Under each corner of a steel waste bin, a bought swivel caster must be bolted on so that it can be changed in service.

Positions are from the kingpin's axis.

- The caster's top plate is 114.3 × 101.6 × 6.35 mm. Its slots take 3/8 inch bolts on centres from 92.1 × 66.7 mm to 76.2 mm square. The kingpin's head needs room in the middle.
- The bin's support above is 4.76 mm plate, closed from above, so there is no access for nuts. Its flat reaches 70 mm toward the bin's end, 70 mm outward, 90 mm inward and 146 mm the other way.
- Loads: 3,625 N upward when set down, and 3,600 N sideways at the axle, 108 mm below the mounting face.
- The joint must not work loose on rough asphalt.
- Everything on the bin's side is welded, then painted.
- Four a bin, 4,000 a year.

With no room for nuts, the threads have to be in the pad itself. It is 12.7 mm mild steel, laser-cut, then drilled and tapped 3/8-16 in a jig. A 5/8 inch bolt passes the 6.35 mm top plate and engages 9.5 mm, one full diameter, without reaching the support.

A kerb knock gives 3,600 N × 108 mm = 389 Nm. Taken by one pair of bolts across 66.7 mm, that is about 2.9 kN each. Tightened to 35 Nm, each bolt clamps with about 18 kN, so the joint stays shut.

The four holes use the wide end of the slots, 92.1 × 66.7 mm. At 130 × 114 mm the pad seats the whole top plate and leaves a margin for welding round its edge. The threads stay 14 mm from that weld. A 40 mm hole in the middle clears the kingpin's head and gives a second place to weld. The threads are stoppered for painting.

The model, in CadQuery:

```python
"""Caster pad."""

import cadquery as cq

TOP_R = 9
BOLT_SPANS = (92.1, 66.7)
BOLT_HOLES = [(side * BOLT_SPANS[0] / 2, end * BOLT_SPANS[1] / 2) for side in (1, -1) for end in (1, -1)]
PAD_W, PAD_L, PAD_T, KINGPIN_HOLE = 130, 114, 12.7, 40
BOLT_D = 9.525


def pad_blank():  # the hole takes a weld and the kingpin's head
    return (
        cq.Workplane("XY")
        .rect(PAD_W, PAD_L)
        .extrude(PAD_T)
        .edges("|Z")
        .fillet(TOP_R)
        .faces(">Z")
        .workplane(origin=(0, 0, PAD_T))
        .hole(KINGPIN_HOLE)
    )


pad = (
    pad_blank()
    .faces(">Z")
    .workplane(origin=(0, 0, PAD_T))
    .pushPoints(BOLT_HOLES)
    .hole(BOLT_D)
)

result = pad
```
